A magnet 6 mm in diameter in the door of a laboratory instrument needs something to hold on to, and this part is its counterpart in the plastic door frame. Taking the frame's front face and the magnet's axis as datum, the part lies in a pocket 2 mm deep and 14.4 mm high that reaches 4.7 mm to one side of the axis and 5.9 mm to the other, with 9 mm of plastic behind it on the axis and a 2 mm pilot hole right through that, and nothing may stand out of the pocket, as the magnet closes flat against it. Each opening pulls on it with about 14 N, the air is that of a laboratory, and 1,000 are needed a year.

The magnet decides the material: it must be ferromagnetic, so this is plain DC01 steel, nickel plated against rust. A flat blank cut by laser needs no tool of its own.

At 9 × 14 mm the plate covers the 6 mm magnet with at least 1.5 mm to spare all round, so a door that hangs slightly off still closes on steel. Its 2 mm thickness fills the pocket and brings its face flush with the frame.

One 2.7 mm hole on the magnet's axis takes a 2.5 mm countersunk screw into the plastic, which carries the 14 N straight along its length. The countersink is 5.2 mm wide at 90° and so (5.2 − 2.7) / 2 = 1.25 mm deep. It sinks the 5 mm head just below the face, and 0.75 mm of straight hole remains under it. The countersink takes (5.2 / 6)² = 75% of the area under the magnet, which therefore pulls mostly on the screw's head. So the screw must be of magnetic steel too: one of brass or austenitic stainless steel would lose much of the hold. The four corners are chamfered by 1 mm.

The model, in CadQuery:

```python
"""Strike plate."""

import cadquery as cq

STRIKE = (9, 14, 2)
STRIKE_HOLE = 2.7
STRIKE_SINK = 5.2

drilled = True

part = (
    cq.Workplane("XY", origin=(0, 0, -STRIKE[2]))
    .box(*STRIKE, centered=(True, True, False))
    .edges("|Z")
    .chamfer(1)
)
if drilled:
    part = part.faces(">Z").workplane(origin=(0, 0, 0)).cskHole(STRIKE_HOLE, STRIKE_SINK, 90)

result = part
```
